This is the floor of a ventilated transformer cabinet, carried on two legs. Datum: cabinet's middle, on the legs' top faces; x right, y back, z up, in mm.
- Legs support it from x ±201 to ±250.
- Four 46 mm rubber pads on M10 bolts, at x ±218, y -95 and 175, carry 140 kg.
- Side panels' inner faces: x ±250. Their flanges reach in to ±225.
- Covers lie on y ±250.5, each with an M6 screw at x 0, z 14.
- Air for 1,570 W rises between the legs: at least 350 cm², no opening admitting a 12.5 mm probe.
- Entry for 2 in conduit, 62.7 mm, at (-155, -200), closed until used.
- M10 earth lugs at (±30, -212) mustn't turn. Each has a rib below, 8 x 30 and 3 deep, 19.5 further out.
- M8 earth-strap bolt at (222, -205).
- Indoors, dust, drips. 1,200 a year.

The base has to carry 140 kg, let air in and keep a 12.5 mm probe out. It is 2 mm DC01 steel, turret-punched, folded twice and powder-coated with its legs welded on.

The pad bolts pass through the deck and the legs together, so the load doesn't hang on thin sheet. Between the legs, 140 slots of 40 x 9 mm give 140 x 3.43 = 480 cm².

The front and rear edges turn up as 25 mm lips, which stiffen the deck and take each cover's middle screw. A 2 mm collar drawn round each pilot hole makes 4 mm of thread with the sheet, four turns of M6. The lips stop 2 mm short of the side panels' flanges.

Each earth lug's rib drops into another 40 x 9 mm slot, so the same punch serves. The conduit's slug is slit all round but for three 2 mm ties, and is knocked out on site.

CAD program (CadQuery, mm):

```python
"""Base. A slotted pan; its lips stiffen it and take the covers' middle screws. z = 0 is the ground under the legs, 87 below their top faces."""

from math import cos, degrees, radians, sin
import cadquery as cq

SIGNS = (-1, 1)  # left then right, front then rear, bottom then top
LID_SIZE = 508
LID_PLAY = 0.5  # between each side lip and its panel
COVER_T = 1.5  # covers and lid
SIDE_T = 2  # side panels and base
LEG_T = 3
PANEL_R = 2  # inside radius of every fold
BODY_X = LID_SIZE / 2 - COVER_T - LID_PLAY  # outer face of a side panel
BODY_Y = LID_SIZE / 2 - COVER_T - PANEL_R  # outer face of its flanges
SIDE_FLANGE = 27
LEG_H = 87
LEG_X = BODY_X - SIDE_T  # back of a leg's web
DECK_X, DECK_Y = LEG_X - LEG_T - PANEL_R, BODY_Y - LEG_T - PANEL_R
OPENING_X = BODY_X - SIDE_FLANGE - SIDE_T  # lips stop short of the side flanges
BASE_LIP = 25
AIR_SLOT, AIR_PITCH, AIR_COUNT = (40, 9), (50, 20), (7, 20)
SUPPLY_ENTRY_D = 62.7
SUPPLY_ENTRY = (-155, -200)  # in the deck, where the conduit and its locknut clear the leg
KNOCKOUT_SLIT, KNOCKOUT_TIE, KNOCKOUT_TIES = 2, 2, 3  # a slug is cut through all round but for its ties
EARTH_LUG_X, EARTH_LUG_Y = 30, -212  # the left lug faces the supply's entry, the right one the load's side
STRAP_BOLT = (222, -205)  # the earth strap's place on the deck
PILOT_D = 5.4  # for DIN 7500 screws, which roll their thread through the paint and so earth each panel
COLLAR_H = 2  # drawn inward round each pilot hole; with the sheet it gives four turns of thread
COVER_SCREW_Z = 101
CORE_Y = 40  # set back, for wiring room in front
HOLD_DOWN_Y = 135
ROD_X = 218
BAR_END = 15
LUG_RIB, LUG_RIB_PLAY = (8, 3), 0.5  # drops into a slot of the base, so that the lug can't turn
LUG_RIB_X = BAR_END + LUG_RIB_PLAY + LUG_RIB[0] / 2
CLEAR = {8: 9, 10: 11}
ON_FLOOR = (True, True, False)


def knockout_arc(d):
    """Radius of a knockout's slits, and the angle between the centres of each one's round ends."""
    radius = (d - KNOCKOUT_SLIT) / 2
    return radius, 360 / KNOCKOUT_TIES - degrees((KNOCKOUT_TIE + KNOCKOUT_SLIT) / radius)


def knockout(d):
    radius, sweep = knockout_arc(d)
    inner, outer = radius - KNOCKOUT_SLIT / 2, radius + KNOCKOUT_SLIT / 2
    c, s = cos(radians(sweep / 2)), sin(radians(sweep / 2))
    slit = (
        cq.Workplane("XY")
        .moveTo(outer * c, -outer * s)
        .threePointArc((outer, 0), (outer * c, outer * s))
        .tangentArcPoint((inner * c, inner * s), relative=False)
        .threePointArc((inner, 0), (inner * c, -inner * s))
        .tangentArcPoint((outer * c, -outer * s), relative=False)
        .close()
        .extrude(SIDE_T)
    )
    return [slit.rotate((0, 0, 0), (0, 0, 1), i * 360 / KNOCKOUT_TIES) for i in range(KNOCKOUT_TIES)]


# folded channel
inside = (
    cq.Workplane("XY", origin=(0, 0, LEG_H + SIDE_T))
    .box(2 * OPENING_X, 2 * (BODY_Y - SIDE_T), BASE_LIP, centered=ON_FLOOR)
    .edges("|X and <Z")
    .fillet(PANEL_R)
)
base = (
    cq.Workplane("XY", origin=(0, 0, LEG_H))
    .box(2 * OPENING_X, 2 * BODY_Y, SIDE_T + BASE_LIP, centered=ON_FLOOR)
    .edges("|X and <Z")
    .fillet(PANEL_R + SIDE_T)
    .cut(inside)
)

# deck
deck = cq.Workplane("XY", origin=(0, 0, LEG_H)).box(2 * DECK_X, 2 * DECK_Y, SIDE_T, centered=ON_FLOOR)
base = base.union(deck)

# air slots and holes for the pads' bolts
core_cuts = (
    cq.Workplane("XY", origin=(0, CORE_Y, LEG_H))
    .rarray(*AIR_PITCH, *AIR_COUNT)
    .slot2D(*AIR_SLOT)
    .extrude(SIDE_T)
    .rarray(2 * ROD_X, 2 * HOLD_DOWN_Y, 2, 2)
    .circle(CLEAR[10] / 2)
    .extrude(SIDE_T)
)

# earth lugs and strap
earth_cuts = (
    cq.Workplane("XY", origin=(0, 0, LEG_H))
    .pushPoints([(s * EARTH_LUG_X, EARTH_LUG_Y) for s in SIGNS])
    .circle(CLEAR[10] / 2)
    .extrude(SIDE_T)
    .pushPoints([(s * (EARTH_LUG_X + LUG_RIB_X), EARTH_LUG_Y) for s in SIGNS])
    .slot2D(*AIR_SLOT, angle=90)
    .extrude(SIDE_T)
    .pushPoints([STRAP_BOLT])
    .circle(CLEAR[8] / 2)
    .extrude(SIDE_T)
)
base = base.cut(core_cuts).cut(earth_cuts)

# supply entry
for slit in knockout(SUPPLY_ENTRY_D):
    base = base.cut(slit.translate((*SUPPLY_ENTRY, LEG_H)))

# collars and pilot holes for the covers' screws
for s in SIGNS:
    lip = cq.Plane(origin=(0, s * (BODY_Y - SIDE_T), COVER_SCREW_Z), xDir=(1, 0, 0), normal=(0, -s, 0))
    base = base.union(cq.Workplane(lip).circle((PILOT_D + SIDE_T) / 2).extrude(COLLAR_H))
pilots = cq.Workplane("XZ", origin=(0, 0, COVER_SCREW_Z)).circle(PILOT_D / 2).extrude(BODY_Y + 1, both=True)
base = base.cut(pilots)

result = base
```
